- This part closes the underside of a hollow quadcopter arm, and the drone lands on it. 200,000 are needed a year.
- Datum: rotor axis at the underside, X toward the hinge, Z up. The underside is flat to x 24, then rises to z 6.6 at x 71.
- Arm shell: inner radius 9.4 mm round the rotor axis and 8.0 mm inner width along the beam, both at z 0; inner radius 4.8 mm round the hinge, at z 6.6. Going up, its walls lean inward by 1°.
- The arm's three screw bosses, for 1.4 mm screws, end 2.4 mm above the underside: at x 35, at x 66, and 10.8 mm from the rotor axis at 247°.
- Motor, 7.0 mm across, at z 6.8 from x 11.8 to 27.8. It must be pressed upward and kept from turning, and its cooling air must get out.
- Gear: hub down to z 2.0, rim down to z 4.1.
- Hinge socket at x 79.5: 5.2 mm bore, open upward at z 6.4, 3.9 mm deep. Lift puts 3.4 N sideways on whatever turns in it.

A 1.2 mm plate in injection-moulded ABS follows the underside. A 1.0 mm lip stands 2.2 mm above it and centres the cover in pod, beam and root. At its top, 0.06 mm of play remains in pod and root. In the beam the lip climbs with the underside between walls that lean inward, so there it is 7.4 mm wide overall, which leaves 0.12 mm a side near the hinge. At 7.6 mm only 0.02 mm would remain; mouldings vary by more than that, and the lip could jam. The lip also stiffens the plate, and it stays under the gear's rim.

Two saddles stand under the motor's ends. Between them, 2.1 mm remain from plate to can. A 3 mm foam pad squeezed into that gap pushes the motor up and grips it. Two slots, 4.4 x 1.8 mm, let the air out below the can.

The hinge pin is part of the cover: 5.0 mm across, 3.4 mm long, and hollow with 1.2 mm walls, so that it doesn't sink. With 3.4 N about 1.8 mm from its root, the stress is 6 N mm / 11 mm³, under 1 MPa.

The screw heads lie in wells, clear of the floor. One well sits in an ear beside the pod, because the gear fills the pod itself.

The model, in CadQuery:

```python
"""Rear right cover."""

import math
import cadquery as cq

WALL, STOUT_WALL = 1.0, 1.2
DRAFT = 1.0
RIB_DRAFT = 0.75
CLEAR_D = 1.6
WELL_D, WELL_BOSS_D = 3.1, 4.9  # counterbore for a screw head, and the boss round it
REAR_POD = (24.0, -37.7)
REAR_PIVOT = (25.3, 41.8)
POD_R, POD_H = 10.4, 11.6
POD_EDGE_R = 0.5
ARM_HALF, ARM_TOP = 5.0, 12.8
KNEE_X = 24.0                   # the underside rises from here to the root
ROOT_R = 5.8
REAR = dict(pivot=(math.dist(REAR_PIVOT, REAR_POD), 0), rise=6.6, rise_x=71, rib_angle=247)
GUARD_RIB_R = 10.8
ARM_SCREWS_X, ARM_WELL_H = (35, 66), 2.4
COVER_T, LIP_T, LIP_H = STOUT_WALL, 1.0, 2.2
OUTLETS_X, OUTLET_SIZE = (14.5, 25.2), (4.4, 1.8)  # the downwash passes the motor, and leaves through the cover
PIN_D = 5.0
PIN_L = 3.4
MOTOR_D = 7.0
MOTOR_L = 16.0
MOTOR_X, MOTOR_Z = 11.8, 6.8


def tan(degrees):
    return math.tan(math.radians(degrees))


def side(half, z):
    return half - tan(DRAFT) * z


def block(x0, x1, y0, y1, z0, z1):
    return cq.Workplane("XY").box(x1 - x0, y1 - y0, z1 - z0, centered=False).translate((x0, y0, z0))


def rib(x0, x1, y0, y1, root, tip):
    """A drafted rib, at these sizes at its tip."""
    grow = 2 * tan(RIB_DRAFT) * abs(tip - root)
    return (
        cq.Workplane("XY", origin=((x0 + x1) / 2, (y0 + y1) / 2, root))
        .rect(x1 - x0 + grow, y1 - y0 + grow)
        .workplane(offset=tip - root)
        .rect(x1 - x0, y1 - y0)
        .loft(ruled=True)
    )


def turned(profile):
    """A profile of (radius, height) turned about Z."""
    return cq.Workplane("XZ").polyline(profile).close().revolve(360, (0, 0, 0), (0, 1, 0))


def well(mouth, top):
    """Counterbore and clearance hole for a screw that bears one wall below top."""
    seat = top - WALL
    return turned([(0, mouth), (WELL_D / 2 + tan(RIB_DRAFT) * (seat - mouth), mouth), (WELL_D / 2, seat),
                   (CLEAR_D / 2, seat), (CLEAR_D / 2, top), (0, top)])


def underside(x):
    return REAR["rise"] * min(max((x - KNEE_X) / (REAR["rise_x"] - KNEE_X), 0), 1)


def under_arm(lift=0.0):
    """All below an arm's underside, lifted by so much."""
    edge = [(x, underside(x) + lift) for x in (-50, KNEE_X, REAR["rise_x"], 130)]
    return cq.Workplane("XZ").polyline([*edge, (130, -40), (-50, -40)]).close().extrude(50, both=True)


def motor_seat():
    """The room for the 716 can, its shaft and its leads: a light push fit between the saddles of arm and cover."""
    end = MOTOR_X + MOTOR_L + 0.15
    r = MOTOR_D / 2 - 0.02
    return (
        cq.Workplane("XZ")
        .polyline([(MOTOR_X - 1, 0), (MOTOR_X - 1, 2.5), (MOTOR_X, 2.5), (MOTOR_X, r),
                   (end, r), (end, 2.7), (end + 1, 2.7), (end + 1, 0)])
        .close()
        .revolve(360, (0, 0, 0), (1, 0, 0))
        .translate((0, 0, MOTOR_Z))
    )


(x, y), rise = REAR["pivot"], REAR["rise"]

# The beam's lip has more play than ring and collar, for it climbs between walls that lean inward
lip, ring, collar, run = ARM_HALF - WALL - 0.3, POD_R - WALL - 0.12, ROOT_R - WALL - 0.12, x - ROOT_R - 1

# they centre the cover in pod, beam and root, and stiffen it
lips = (
    cq.Workplane("XY").circle(ring).extrude(ARM_TOP)
    .union(block(0, run, -lip, lip, 0, ARM_TOP))
    .cut(cq.Workplane("XY").circle(ring - LIP_T).extrude(ARM_TOP))
    .cut(block(0, x, -lip + LIP_T, lip - LIP_T, 0, ARM_TOP))
    .union(cq.Workplane("XY", origin=(x, y, 0)).circle(collar).circle(collar - LIP_T).extrude(ARM_TOP))
    .intersect(under_arm(COVER_T + LIP_H))
)
for s in (MOTOR_X, MOTOR_X + MOTOR_L + 0.15):
    lips = lips.union(rib(s - 0.75, s + 0.75, -lip + 0.1, lip - 0.1, 0, MOTOR_Z - 1.8))
lips = lips.cut(motor_seat())
for s in ARM_SCREWS_X:
    lips = lips.union(block(s - 2.4, s + 2.4, -lip + 0.3, lip - 0.3, 0, underside(s) + ARM_WELL_H))
lips = lips.cut(under_arm(WALL / 2))

# The ear beside the pod
boss_r = WELL_BOSS_D / 2
ear = (
    cq.Workplane("XY")
    .moveTo(ring - 0.6, -boss_r)
    .lineTo(GUARD_RIB_R, -boss_r)
    .threePointArc((GUARD_RIB_R + boss_r, 0), (GUARD_RIB_R, boss_r))
    .lineTo(ring - 0.6, boss_r)
    .close()
    .extrude(ARM_WELL_H)
    .rotate((0, 0, 0), (0, 0, 1), REAR["rib_angle"])
)

# Pod, beam and root drum, cut to a plate along the underside
pod = (
    turned([(0, 0), (POD_R, 0), (side(POD_R, POD_H), POD_H), (0, POD_H)])
    .edges("<Z")
    .fillet(POD_EDGE_R)
)
beam = (
    cq.Workplane("YZ")
    .polyline([(-ARM_HALF, 0), (ARM_HALF, 0), (side(ARM_HALF, ARM_TOP), ARM_TOP), (-side(ARM_HALF, ARM_TOP), ARM_TOP)])
    .close()
    .extrude(79.5)
)
drum = turned([(0, 0), (side(ROOT_R, -rise), 0), (side(ROOT_R, ARM_TOP - rise), ARM_TOP), (0, ARM_TOP)]).translate((x, y, 0))
cover = pod.union(beam).union(drum).intersect(under_arm(COVER_T)).cut(under_arm())
cover = cover.union(lips).union(ear)

# the hollow pin
r = PIN_D / 2
bore_r = r - STOUT_WALL
pin = turned([(0, -PIN_L), (r - 0.4, -PIN_L), (r - tan(0.5) * PIN_L, 0.4 - PIN_L), (r, 0), (0, 0)])
hollow = turned([(0, WALL - PIN_L), (bore_r, WALL - PIN_L),
                 (bore_r + tan(RIB_DRAFT) * (COVER_T - WALL + PIN_L), COVER_T), (0, COVER_T)])
cover = cover.union(pin.translate((x, y, rise))).cut(hollow.translate((x, y, rise)))

# The cover's three screws: in the ear beside the pod, behind the motor, and by the root
screw = well(-1, ARM_WELL_H)
cover = cover.cut(screw.translate((GUARD_RIB_R, 0, 0)).rotate((0, 0, 0), (0, 0, 1), REAR["rib_angle"]))
for s in ARM_SCREWS_X:
    cover = cover.cut(screw.translate((s, 0, underside(s))))

outlets = (
    cq.Workplane("XY")
    .pushPoints([(outlet, 0) for outlet in OUTLETS_X])
    .slot2D(*OUTLET_SIZE, 90)
    .extrude(2 * COVER_T)
)

result = cover.cut(outlets)
```
